One small piece has to grip a 7 mm rubber-jacketed cable and press its seal when a gland nut is tightened. All positions are depths inside the mouth of the plug's bore, which is 11 across.

A rubber ring, 11 x 6.8 and 4.5 long when free, lies on a floor at 10.2, which the drill's point dishes to 10.9 at the cable's hole, and has to be squeezed to 3.9 at its rim. The nut's tip comes to 4.6 when tight. Inside it is a cone, 9.2 across at the tip, that closes toward the mouth at 10 degrees a side down to 7.3. The nut turns, and the cable must not turn with it. If someone pulls on the cable, the grip should get firmer. Temperatures reach about 100 C near the motor. Yearly need: 60,000.

The nut's cone can do both jobs if one part has claws in front and a plate behind. The plate is a ring 10.8 across and 1 thick, and it pushes the rubber to its 3.9. Six claws, 4 long, stand on it and match the cone's 10 degrees.

As the nut comes in, the cone shuts the claws and pushes the whole collet inward. Their teeth stand 0.3 into the jacket. A pull on the cable draws the claws further into the cone, so they bite harder. With the nut tight, 0.7 is still free between its tip and the plate. A thin cable can therefore be taken up further.

Slits 1 wide part the claws down to the plate. Each claw must bend at its foot, so I mould it in plain PA6; a glass-filled grade would be stiffer and crack sooner.

CAD program (build123d, mm):

```python
"""Gland collet. Its claws stand on z = 0, with their teeth in the cable's jacket; a pull on the cable draws them further into the nut's cone.
z = 0 lies 5.3 inside the mouth of the plug's bore, and z runs out toward the mouth."""

from math import radians, tan
from build123d import *

GLAND_GAP = 0.7
POWER_CABLE_D = 7
GLAND_THREAD = 12
GLAND_PITCH = 1
CONE_D, CONE_ANGLE = 9.2, 10  # at the nut's tip
CLAWS, CLAW_L, CLAW_SLIT, CLAW_BITE, COLLET_T = 6, 4, 1, 0.3, 1
GLAND_RING = (GLAND_THREAD - GLAND_PITCH, POWER_CABLE_D - 0.2, 4.5)  # free: outside, bore, length; by volume a tenth more than its room


def half_section(corners, rounds=None):
    """Half section of a round piece from its (diameter, z) corners; rounds gives some of them a radius."""
    with BuildSketch(Plane.XZ) as section:
        Polygon(*[(d / 2, z) for d, z in corners], align=None)
        for k, r in (rounds or {}).items():
            fillet(section.vertices().sort_by_distance((corners[k][0] / 2, corners[k][1]))[0], r)
    return section.sketch


def cone_d(z):
    """The cone between nut and claws, from the nut's tip outward."""
    return CONE_D - 2 * z * tan(radians(CONE_ANGLE))


COLLET_BORE = [(POWER_CABLE_D + 0.2, -COLLET_T), (POWER_CABLE_D, CLAW_L - 1.2), (POWER_CABLE_D - 2 * CLAW_BITE, CLAW_L - 1)]

outside, bite = GLAND_RING[0] - 0.2, COLLET_BORE[-1][0]
with BuildPart() as collet:
    revolve(half_section([(outside, -COLLET_T), (outside, 0), (cone_d(-GLAND_GAP), 0), (cone_d(CLAW_L - GLAND_GAP), CLAW_L),
                          (bite + 0.4, CLAW_L), (bite, CLAW_L - 0.4), *COLLET_BORE[::-1]]))
    with PolarLocations(0, CLAWS // 2):
        with Locations(Plane.YZ):
            with Locations((0, 0, -outside / 2)):
                Wedge(CLAW_SLIT, CLAW_L, outside, -0.05, 0, CLAW_SLIT + 0.05, outside, align=(Align.CENTER, Align.MIN, Align.MIN), mode=Mode.SUBTRACT)

result = collet.part
```
